Carries a stepper motor and its terminal box at the end of a slide. Datum: motor axis, on the motor's mounting face.
- Motor: flange 39 square, pilot 22 x 1.5, four M3 on a 31 square.
- Coupling: 12 mm diameter, turning on the axis. Its M3 set screw lies 5 mm behind the face and needs a key.
- Two press-in dowels, 5 mm, at x ±14.5, y +4. Heads 7 x 2 on the motor side; 5 mm from head to the 10 mm spacers behind.
- Terminal box, 40 wide, back at y −30: M3 at x ±15.5, y −26.
- Finger guard behind: foot 14 x 8, M2 at x ±4.5, y −14.5.
- Switch lead: enters from behind at x −15.2, y −4.6 through a grommet (5 mm hole, 1.5 mm panel), and goes to the box at x −5, y −21.3.
- 300 a year.

Everything on this plate is placed from the motor's axis, so it is milled from 6061 bar in three set-ups. It is 40 x 50 mm, to cover motor and box.

- It is 10 mm thick, so a 5 mm key hole can run edge to edge through the middle plane to reach the set screw. The dowels are pressed into the rear 5 mm.
- The bore is 14 mm, 1 mm clear of the coupling all round.
- A cross 24 mm wide and 0.4 mm deep leaves only the corners standing, so motor and box seat beside their screws.
- Motor and box screws are countersunk from behind, which keeps that side flush.
- The switch wires lie in a groove 2.6 mm wide and 5 mm deep under the motor's flange, so they can't be pinched.
- The guard's foot is sunk 1.5 mm.

CAD program (OpenSCAD, mm):

```openscad
// Motor plate.

$fn = 96;

EDGE = 0.3;  // broken edges and lead-ins
CLEAR_3 = 3.4;  // clearance hole
M4_SEAT = 7.5;  // counterbore for the dowels' 7 mm heads, the size used for M4 screws
SCREW_Z = 10;
ROOM_R = 2.5;
SPACER_Y = 14.5;
SPACER_Z = 14;
DOWEL_D = 5;
PLATE_W = 40;
PLATE_BACK = 30;
PLATE_T = 10;
PLATE_R = 2.5;
PLATE_BORE = 14;
KEY_HOLE = 5;
PLATE_SINK = 7;
SPACER_SINK = 5;
RELIEF_W = 7;
CROSS_W = 24;  // motor and box stand on the corners that this cross leaves
CROSS_DEPTH = 0.4;
PILOT_D = 22;
PILOT_SEAT = 1.7;
DUCT_W = 2.6;  // way of the switch lead
DUCT_DEPTH = 5;
DUCT_IN = [15.2, 4.6];
DUCT_OUT = [5, -21.3];
GROMMET_HOLE = 5;
GROMMET_PANEL = 1.5;
GROMMET_ROOM = 7.3;
MOTOR_HOLES = 31;
BOX_HOLES = [[-15.5, -26], [15.5, -26]];
GUARD_W = 14;
GUARD_LEG = 8;  // its foot, sunk in the motor plate
GUARD_PITCH = 9;
GUARD_Z = -4.5;
GUARD_DEPTH = 5;
GUARD_SINK = 1.5;
eps = 0.01;

// Four points, mirrored about both axes.
function both(x, y) = [for (i = [1, -1], j = [1, -1]) [i * x, j * y]];

function pair(pitch) = [[-pitch / 2, 0], [pitch / 2, 0]];

// Spacer holes, guard holes and the lead's entry.
spacers = [for (p = pair(2 * SPACER_Y)) [p[0], SPACER_Z - SCREW_Z]];
guard = [for (p = pair(GUARD_PITCH)) [p[0], GUARD_Z - SCREW_Z]];
entry = -DUCT_IN;

module rounded(w, h, r) {
    offset(r = r) square([w - 2 * r, h - 2 * r], center = true);
}

// Cuts a 2D shape into the top face.
module sink(depth) {
    translate([0, 0, -depth]) linear_extrude(depth + eps) children();
}

module counterbore_hole(d, seat_d, seat_depth) {
    sink(PLATE_T + eps) circle(d = d);
    sink(seat_depth) circle(d = seat_d);
}

// Stands on the bottom face, with its 90 degree countersink there.
module countersink_hole(d, sink_d) {
    translate([0, 0, -eps]) {
        cylinder(h = PLATE_T + 2 * eps, d = d);
        cylinder(h = sink_d / 2 + eps, r1 = sink_d / 2 + eps, r2 = 0);
    }
}

module blank() {
    length = PLATE_W / 2 + PLATE_BACK;
    translate([0, (PLATE_W / 2 - PLATE_BACK) / 2, -PLATE_T])
        hull() {
            linear_extrude(PLATE_T)
                rounded(PLATE_W - 2 * EDGE, length - 2 * EDGE, PLATE_R - EDGE);
            translate([0, 0, EDGE])
                linear_extrude(PLATE_T - 2 * EDGE)
                    rounded(PLATE_W, length, PLATE_R);
        }
}

// Groove under the motor's flange that leads the switch wires to the terminal box.
module duct() {
    hull()
        for (p = [entry, [-DUCT_OUT[0], DUCT_OUT[1]]])
            translate(p) circle(d = DUCT_W);
}

module guard_seat() {
    translate([0, -(SCREW_Z + GUARD_LEG / 2)])
        rounded(GUARD_W + 2 * ROOM_R, GUARD_LEG + 1, ROOM_R);
}

difference() {
    blank();

    for (size = [[CROSS_W, 2 * PLATE_BACK], [PLATE_W + 2 * eps, CROSS_W]])
        sink(CROSS_DEPTH) square(size, center = true);
    sink(PLATE_T + eps) circle(d = PLATE_BORE);
    sink(PILOT_SEAT) circle(d = PILOT_D);

    // opens the counterbores into the pilot's seat, where a sliver would be left
    sink(PILOT_SEAT)
        translate([0, spacers[0][1]])
            square([2 * SPACER_Y, RELIEF_W], center = true);
    for (p = spacers)
        translate(p) counterbore_hole(DOWEL_D, M4_SEAT, SPACER_SINK);

    sink(DUCT_DEPTH) duct();
    translate(entry)
        counterbore_hole(GROMMET_HOLE, GROMMET_ROOM, PLATE_T - GROMMET_PANEL);

    for (p = concat(both(MOTOR_HOLES / 2, MOTOR_HOLES / 2), BOX_HOLES))
        translate([p[0], p[1], -PLATE_T]) countersink_hole(CLEAR_3, PLATE_SINK);

    translate([0, 0, -PLATE_T - eps])
        linear_extrude(GUARD_SINK + eps) guard_seat();
    for (p = guard)
        translate([p[0], p[1], GUARD_SINK - PLATE_T - eps])
            cylinder(h = GUARD_DEPTH + eps, d = 2);

    // a key reaches the coupling from both ends
    translate([0, 0, -PLATE_T / 2])
        rotate([90, 0, 0])
            cylinder(h = 2 * PLATE_BACK + 2 * eps, d = KEY_HOLE, center = true);
}
```
